Design the planet of an 8:1 reducer; with three in each unit, 60,000 are needed a year. It circles at 9.7 mm radius between a 12-tooth sun, 6 mm over its tips with a 4.28 mm root circle, and a fixed ring of 84 teeth, 32.9 mm inside its tips. Both have module 0.4 and 20 degrees, with profile shifts of +0.6 and -0.01. A needle bearing with a pressed-in cup, 10 mm outside and 9 mm wide, carries it. Hard washers 12 mm across stand 9.6 mm apart on either side. The bearing takes 1,030 N at the peak and turns at 900 rpm, in grease. Both flanks work in every turn, and slack in the teeth counts directly as backlash.

On this orbit, 35 teeth with a profile shift of +0.23 close both meshes. The tips are topped at 14.9 mm, which leaves 0.1 mm to the sun's root. Each tooth is thinned by 0.015 mm for running slack, and finished gears are sorted to hold the backlash.

The flanks meet a small sun under high contact pressure, so the surface must be hard and the core tough: 16MnCr5, turned from bar, hobbed and case-hardened.

At 9.5 mm, the gear is 0.1 mm narrower than the space between the washers. The cup fits inside with 0.25 mm to spare at each end, so the washers touch the gear and not the bearing.

The bore is ground to 9.99 mm after hardening, since it sets how far the cup closes on its needles. The thrust faces are ground too. Between the bore and the tooth roots 1.6 mm of rim remains, four times the module.

The part in FreeCAD (millimetres):

```python
"""Planet gear."""

from math import acos, cos, degrees, pi, radians, sin, tan
import FreeCAD as App
import Part
from FreeCAD import Vector

LIGHT_PRESS = 0.01  # interference of the needle bearing's cup
LEAD_IN = 0.3
MODULE, PRESSURE_ANGLE = 0.4, 20
SUN_TEETH = 12
RING_TEETH = 84
PLANET_TEETH = (RING_TEETH - SUN_TEETH) // 2 - 1  # one tooth short, which leaves room for a stouter sun
PLANET_SHIFT = 0.23
PLANET_TIP_D = 14.9
THINNING = 0.015  # off each tooth; with the needles' play, under 15 arc-minutes at the output, held by sorting the planets
DEDENDUM = 1.25
PLANET_ROOT_D = MODULE * (PLANET_TEETH + 2 * (PLANET_SHIFT - DEDENDUM))
PLANET_WIDTH = 9.5
CUP_D = 10
PLANET_BORE = CUP_D - LIGHT_PRESS
PLANET_OUTSIDE = [(PLANET_TIP_D, 0, LEAD_IN), (PLANET_TIP_D, PLANET_WIDTH, LEAD_IN)]
PLANET_INSIDE = [(PLANET_BORE, 0, LEAD_IN), (PLANET_BORE, PLANET_WIDTH, LEAD_IN)]


def polar(radius, angle):
    return Vector(radius * cos(radians(angle)), radius * sin(radians(angle)), 0)


def chamfered(corners):
    """The points of a turned outline, with its chamfers cut."""
    # drawn on the -X side, where the seam of the revolved faces falls between two teeth
    at = [Vector(-diameter / 2, 0, height) for diameter, height, _ in corners]
    points = []
    for k, corner in enumerate(corners):
        beside = (at[k - 1], at[(k + 1) % len(at)])
        points += [at[k] + (other - at[k]).normalize() * corner[2] for other in beside]
    return points


def half_section(outside, inside):
    """The face that is revolved about Z: what lies between two turned outlines."""
    points = chamfered(outside + inside[::-1])
    return Part.Face(Part.makePolygon(points + points[:1]))


def tooth_flanks(teeth, shift, thinning, root_d, tip_d, steps=5):
    """For each tooth, points up one involute flank and down the other. The first tooth points along X."""
    pressure = radians(PRESSURE_ANGLE)
    base = MODULE * teeth / 2 * cos(pressure)
    at_base = (pi / 2 + 2 * shift * tan(pressure) - thinning / MODULE) / teeth + tan(pressure) - pressure
    flank = []
    for step in range(steps + 1):
        radius = (root_d + (tip_d - root_d) * step / steps) / 2
        roll = acos(min(base / radius, 1))
        flank.append((radius, degrees(at_base - tan(roll) + roll)))
    middles = [360 * k / teeth for k in range(teeth)]
    return [([polar(r, middle - a) for r, a in flank], [polar(r, middle + a) for r, a in flank[::-1]]) for middle in middles]


def spline(points):
    curve = Part.BSplineCurve()
    curve.interpolate(points)
    return curve.toShape()


def arc(start, end):
    """The arc about the axis that joins two flanks."""
    middle = (start + end).normalize() * start.Length
    return Part.Arc(start, middle, end).toShape()


def toothed(flanks):
    """The face of a toothed outline."""
    edges = []
    for (up, down), (following, _) in zip(flanks, flanks[1:] + flanks[:1]):
        edges += [spline(up), arc(up[-1], down[0]), spline(down), arc(down[-1], following[0])]
    return Part.Face(Part.Wire(edges))


PAST_BLANK = 0.1
PLANET_FLANKS = tooth_flanks(PLANET_TEETH, PLANET_SHIFT, THINNING, PLANET_ROOT_D, PLANET_TIP_D + PAST_BLANK)

blank = half_section(PLANET_OUTSIDE, PLANET_INSIDE).revolve(Vector(0, 0, 0), Vector(0, 0, 1), 360)
planet = blank.common(toothed(PLANET_FLANKS).extrude(Vector(0, 0, PLANET_WIDTH)))

result = planet
Part.show(result)
```
